This piece fixes a rotating bellows seal to a pump shaft. Measure from the shaft axis and the plane where the bellows is welded on.

- Shaft: plain, 101.6 mm h6, up to 28 HRC.
- Bellows end plate: 0.2 mm thick, 119 mm rim, 0.4 mm flat land in the datum plane. Inside the land it curves away at R2.75. Pressure pushes it back, so it needs support near the rim and free space further in.
- Shaft seal: one O-ring, 101.19 × 3.53 mm, to be squeezed about 20%.
- Three 5/16-24 cup-point set screws, 9.53 mm long, no prouder than the surface when tight.
- Back face 21.5 mm from the datum; fitters set the seal by it.
- Stay within 122 mm diameter.
- Loads: 2.8 kN thrust, 8 N m either way, 20.7 bar outside, air inside.
- Water, oils and mild chemicals, -20 to 200 °C.
- 600 a year.

A thin plate must be welded to a thick ring that also grips and seals a shaft. I turn it from 316L hollow bar, which welds well and resists these liquids.

The 101.67 mm H7 bore slides on the shaft. The outside is 120.65 mm, because a screw standing on the shaft reaches 101.6 + 2 × 9.53 = 120.66 mm. About 7 mm of thread engages.

The O-ring groove is 107.24 mm in diameter and 4.8 mm wide: (3.53 − 2.82) / 3.53 gives 20% squeeze. It lies between the screws and the bellows, so the screw holes stay on the wet side and need no seal.

At the weld, a 0.5 mm lip with a round neck behind it keeps heat in the seam. A ridge follows the plate at R2.9, slightly opener than its R2.75, and backs it under pressure. Further in, the face drops back 0.5 mm to clear the plate.

The screw threads leave only 1 mm of metal at the back face.

CAD program (build123d, mm):

```python
"""Drive collar."""

from math import cos, radians, sin
from build123d import *

OUTER_D = 120.65
EDGE = 0.2  # broken edges
BELLOWS_OD = 119
PLATE_LAND = 0.4  # flat edge at which two plates meet; the weld goes 0.3 deep
SWEEP_D = BELLOWS_OD - 2 * PLATE_LAND
LIP = 0.5
NECK_WIDTH = 1.5
NECK_D = 117.4
RIDGE_R, RIDGE_ANGLE = 2.9, 30
RIDGE_ID = 113.5
RELIEF, RELIEF_D = 0.5, 111.5  # clears the end plate
RIDGE_OD = SWEEP_D - 2 * RIDGE_R * sin(radians(RIDGE_ANGLE))
RIDGE_HEIGHT = RIDGE_R * (1 - cos(radians(RIDGE_ANGLE)))
COLLAR_LENGTH = 21.5
COLLAR_BORE = 101.67  # H7, slides on a 4.000 in h6 shaft
COLLAR_CHAMFER = 0.5
GLAND_D = 107.24  # AS568-242 static gland, 20% squeeze on the shaft
GLAND_WIDTH = 4.8
GLAND_Z = 8
SCREWS = 3
SCREW_D = 7.94
COUNTERSINK_D = 8.3
SCREW_Z = 16.5
FIRST_SCREW = -40
SCREW_ANGLES = [radians(FIRST_SCREW + k * 360 / SCREWS) for k in range(SCREWS)]
SCREW_WAYS = [Vector(cos(angle), sin(angle), 0) for angle in SCREW_ANGLES]


def fitting_section(length, end_chamfer, *inside):
    """Half section of an end fitting, with its weld lip at height 0; inside runs from the bore to the backing arc."""
    shoulder = LIP + NECK_WIDTH
    with BuildSketch() as section:
        with BuildLine():
            backing = TangentArc((SWEEP_D / 2, 0), inside[-1], tangent=(-1, 0))
            Polyline(backing @ 0, (BELLOWS_OD / 2, 0), (BELLOWS_OD / 2, shoulder), (OUTER_D / 2, shoulder),
                     (OUTER_D / 2, length), (inside[0][0], length), *inside)
        make_face()
        chamfer(section.vertices().group_by(Axis.X)[-1].sort_by(Axis.Y)[0], EDGE)
        chamfer(section.vertices().group_by(Axis.Y)[-1], end_chamfer)
        with Locations((OUTER_D / 2, LIP + NECK_WIDTH / 2)):
            SlotOverall(OUTER_D - NECK_D, NECK_WIDTH, mode=Mode.SUBTRACT)
    return section.sketch


def inner_rim(piece, z):
    """The smallest round edge at that height."""
    rims = piece.edges().filter_by(GeomType.CIRCLE).filter_by_position(Axis.Z, z - EDGE / 2, z + EDGE / 2)
    return rims.sort_by(SortBy.RADIUS)[0]


with BuildPart() as collar:
    with BuildSketch(Plane.XZ):
        add(fitting_section(COLLAR_LENGTH, COLLAR_CHAMFER, (COLLAR_BORE / 2, RELIEF), (RELIEF_D / 2, RELIEF),
                            (RIDGE_ID / 2, -RIDGE_HEIGHT), (RIDGE_OD / 2, -RIDGE_HEIGHT)))
    revolve(axis=Axis.Z)
    chamfer(inner_rim(collar, RELIEF), COLLAR_CHAMFER)
    with Locations((0, 0, GLAND_Z)):
        Cylinder(GLAND_D / 2, GLAND_WIDTH, mode=Mode.SUBTRACT)
    chamfer([inner_rim(collar, GLAND_Z + side * GLAND_WIDTH / 2) for side in (-1, 1)], EDGE)
    with Locations(*[Plane(way * OUTER_D / 2 + (0, 0, SCREW_Z), z_dir=way) for way in SCREW_WAYS]):
        CounterSinkHole(SCREW_D / 2, COUNTERSINK_D / 2, depth=OUTER_D - COLLAR_BORE, counter_sink_angle=90)

result = collar.part
```
